This post carries the wafer robot's arm up out of its body, turning and rising with it. Datum: robot axis at deck level, lift at zero.

It stands on an actuator's output face at z = -202 mm: 104 mm across, three M4 threads 10 mm deep on a 46 mm radius. M4 x 16 screws have heads 7 mm wide and 4 mm high. The arm's underside lies on it at z = 62, held by three M3 countersunk screws on a 33.5 mm radius that reach 5 mm in. Both patterns are at 60°, 180° and 300°.

The post passes a fixed flange with an 82 mm bore, from z = -6 to 14, while the lift travels from -10 to +180. A 16 mm spindle stands inside and does not turn with it.

At full reach the arm's 2 kg act 225 mm out and a 0.25 kg wafer load 665 mm out. Drive torque reaches 17 N·m. Clean air; 40 a year.

Any tilt of this post is multiplied at the wafer, 665 mm out, so it is a wide tube. The arm loads it with 20 x 0.225 + 2.5 x 0.665 = 6.2 N·m. A tube of 80 mm outside and 54 mm inside tilts by 6,200 x 256 / (69,000 x 1.59 million) = 0.014 mrad, about 0.01 mm at the wafer.

The 80 mm outside leaves a 1 mm gap in the flange, which keeps the opening into the clean chamber small. The bore clears the spindle by 19 mm and takes 46% off the weight of a solid post. The 13 mm wall has room for the arm's M3 threads in its middle.

A foot 104 mm across and 8 mm thick matches the actuator and leaves its screw heads 2.5 mm clear of the tube. With the lift at the top, those heads stop 4 mm below the flange.

It is turned from 6061-T6 hollow bar, which saves boring out a solid one, and anodised.

The model, in FreeCAD:

```python
"""Robot column, drawn up from its foot: z = 0 here is z = -202 mm from deck level."""

import math

import FreeCAD as App
import Part
from FreeCAD import Vector

CLEAR = {2: 2.4, 2.5: 2.9, 3: 3.4, 4: 4.5, 5: 5.5, 6: 7, 8: 9, 10: 11, 12: 14, 16: 18}  # clearance holes by thread
CORE = {2: 1.6, 2.5: 2.05, 3: 2.5, 4: 3.3, 5: 4.2, 6: 5, 8: 6.8, 10: 8.5, 12: 10.2, 16: 14}  # tapping drills
PITCH = {2: 0.4, 2.5: 0.45, 3: 0.5, 4: 0.7, 5: 0.8, 6: 1, 8: 1.25, 10: 1.5, 12: 1.75, 16: 2}
SEAM = 0.5
OUTPUT_D = 104
OUTPUT_R = 46
COLUMN_D, COLUMN_BORE, COLUMN_Z, COLUMN_FOOT, COLUMN_SCREW_R = 80, 54, -202, 8, 33.5
LINK = 94.8
LINKS = {  # length, radius at the root and at the tip, underside, height
    "Upper arm": (LINK, 43, 28, 62, 35), "Middle arm": (2 * LINK, 27, 27, 101, 32),
    "Forearm": (LINK, 26, 26, 137, 22), "Hand": (185, 26, 26, 163, 17),
}
Z = Vector(0, 0, 1)


def polar(r, degrees, z=0):
    angle = math.radians(degrees)
    return Vector(r * math.cos(angle), r * math.sin(angle), z)


def around(r, count, z, first=0):
    return [polar(r, first + 360 * k / count, z) for k in range(count)]


def drill(shape, d, depth, points, way):
    for point in points:
        shape = shape.cut(Part.makeCylinder(d / 2, depth, point, way))
    return shape


def tap_blind(shape, d, depth, points, way):
    """A thread, with its tapping drill three pitches deeper."""
    shape = drill(shape, d, depth, points, way)
    return drill(shape, CORE[d], depth + 3 * PITCH[d], points, way)


def output_screws(z):
    return around(OUTPUT_R, 3, z, 60)


def column_blank():
    height = LINKS["Upper arm"][3] - COLUMN_Z
    blank = Part.makeCylinder(COLUMN_D / 2, height)
    blank = blank.makeChamfer(SEAM, [e for e in blank.Edges if e.CenterOfMass.z > height - SEAM])
    blank = blank.fuse(Part.makeCylinder(OUTPUT_D / 2, COLUMN_FOOT)).removeSplitter()
    return blank.cut(Part.makeCylinder(COLUMN_BORE / 2, height))


column = column_blank()
column = drill(column, CLEAR[4], COLUMN_FOOT, output_screws(0), Z)
column = tap_blind(column, 3, 6, around(COLUMN_SCREW_R, 3, LINKS["Upper arm"][3] - COLUMN_Z, 60), -Z)

result = column
Part.show(result)
```
